This piece closes the underside of an outdoor robot and carries its battery. It is fixed from below to a frame of 848 × 284 mm made of 20 mm slotted bars, whose slots run 132 mm either side of the centreline and 414 mm before and behind the middle. More bars lie across the inside at ±145 and ±365 mm and would hold back any water. A 13 kg battery, 132 × 236 mm, stands in the middle, and a kerb blow makes it press with 383 N. Two angles that locate it need M4 threads at ±85 mm lengthways and ±70 mm across. Drain valves for 10 mm holes are available. Road spray and salt reach the underside. Ten a year are built.

The battery rests on this plate between two rows of screws 264 mm apart, so bending decides the thickness. I count only a strip as wide as the battery, 132 mm, with the load spread over the 236 mm that the battery covers: 383 N × (264 mm / 4 − 236 mm / 8) = 14.0 N m. At 4.76 mm thick that is 28 MPa with about 1.2 mm of sag. The thickness also gives an M4 thread more than six turns, so the battery's angles need no nuts underneath.

The plate is laser-cut from 5052, which resists salt well, then tapped and powder coated. It measures 847.4 × 283.4 mm, 0.3 mm inside the frame on each side.

Ten 5.5 mm holes follow the frame's slots, eight along the sides and one at each end. Six 10 mm drain holes lie on the centreline at ±115, ±255 and ±390 mm, so every bay between the cross bars can empty.

CAD program (build123d, mm):

```python
"""Floor."""

from build123d import *

PLATE = 4.76
CLEAR = {3: 3.4, 4: 4.5, 5: 5.5, 6: 6.6, 8: 9}  # clearance holes
BAR = 20
FRAME_L = 848
FRAME_W = 284
POST_X, POST_Y = (FRAME_L - BAR) / 2, (FRAME_W - BAR) / 2
FLOOR_SCREWS = [(x, s * POST_Y) for x in (-300, -100, 100, 300) for s in (-1, 1)] + [(s * POST_X, 0) for s in (-1, 1)]
DRAINS, DRAIN_HOLE = [(s * x, 0) for s in (-1, 1) for x in (115, 255, 390)], 10  # one in each outer bay and two in the middle one, before and behind the battery
BATTERY = (132, 236, 289)
STOP_SCREWS = [(19, s * 70) for s in (-1, 1)]
CUT = Mode.SUBTRACT


def holes(d, places):
    """Round holes in the sketch that is open."""
    with Locations(*places):
        Circle(d / 2, mode=CUT)


FLOOR_TAPS = [(s * (BATTERY[0] / 2 + x), y) for s in (-1, 1) for x, y in STOP_SCREWS]

with BuildPart() as floor:
    with BuildSketch():
        RectangleRounded(FRAME_L - 0.6, FRAME_W - 0.6, 1)
        holes(CLEAR[5], FLOOR_SCREWS)
        holes(4, FLOOR_TAPS)
        holes(DRAIN_HOLE, DRAINS)
    extrude(amount=PLATE)

result = floor.part
```
